One plate, used at three kinds of shaft end on a cart, keeps the parts on the shaft from working off.

- Bolt: M12 × 30 with a lock washer 25.4 mm across and 3.4 mm thick, into a central thread 27 mm deep.
- Place 1: bears on a bearing ring, 50 mm inside and 62.5 mm outside; the shaft ends 0.6 mm below it.
- Place 2: bears on a hollow gear shaft, 40 mm inside and 60 mm outside; the shaft ends 1 mm below.
- Place 3: bears on a fork leg with a 40 mm hole; the axle ends 2 mm below.
- It carries the bolt's pull, not the cart's weight.
- Open to floor dust. 600 a year.

A single size for all three places means one batch and no mix-ups. The bearing ring decides the diameter: 62 mm stays just within its 62.5 mm and overlaps its 50 mm bore by 6 mm all round. The other two holes are smaller, so the overlap there is greater.

The plate is 12 mm thick. With the 3.4 mm washer, the bolt then reaches at least 30 − 12 − 3.4 − 2 = 12.6 mm into the shaft, just over one diameter, and never touches the bottom of the thread. Full bolt torque sets the thickness. An M12 bolt of class 8.8 then pulls with about 40 kN; between the washer's edge and the 50 mm bore this bends the plate with 40 000 × (25 − 12.7) / π = 157 000 N mm across its middle. In a plate of 8 mm the section there, (62 − 13.5) × 8² / 6 = 517 mm³, would bear 303 MPa, and S235 yields at 235. At 12 mm it is 1164 mm³ and bears 135 MPa. Whether the plate stays flat at full bolt torque is to be tested.

It is turned from S235 bar, drilled 13.5 mm for the bolt, chamfered 0.5 mm and zinc plated. Both faces are flat, so it fits either way round; the shaft ends already lie below their neighbours, and no recess is needed.

The model, in build123d:

```python
"""End plate."""

from build123d import *

CLEAR = {3: 3.2, 4: 4.5, 5: 5.5, 6: 6.6, 8: 9, 10: 11, 12: 13.5, 16: 17.5}
END_PLATE_D = 62
END_PLATE_T = 12  # 8 would yield at full bolt torque


def turned(outline):
    """A solid of revolution about z, from its outline as (radius, z)."""
    with BuildPart() as p:
        with BuildSketch(Plane.XZ):
            Polygon(*outline, align=None)
        revolve(axis=Axis.Z)
    return p.part


bore = CLEAR[12]
d = END_PLATE_D
length = END_PLATE_T
c = 0.5

a, b = bore / 2, d / 2

result = turned([(a + c, 0), (b - c, 0), (b, c), (b, length - c), (b - c, length), (a + c, length), (a, length - c), (a, c)])
```
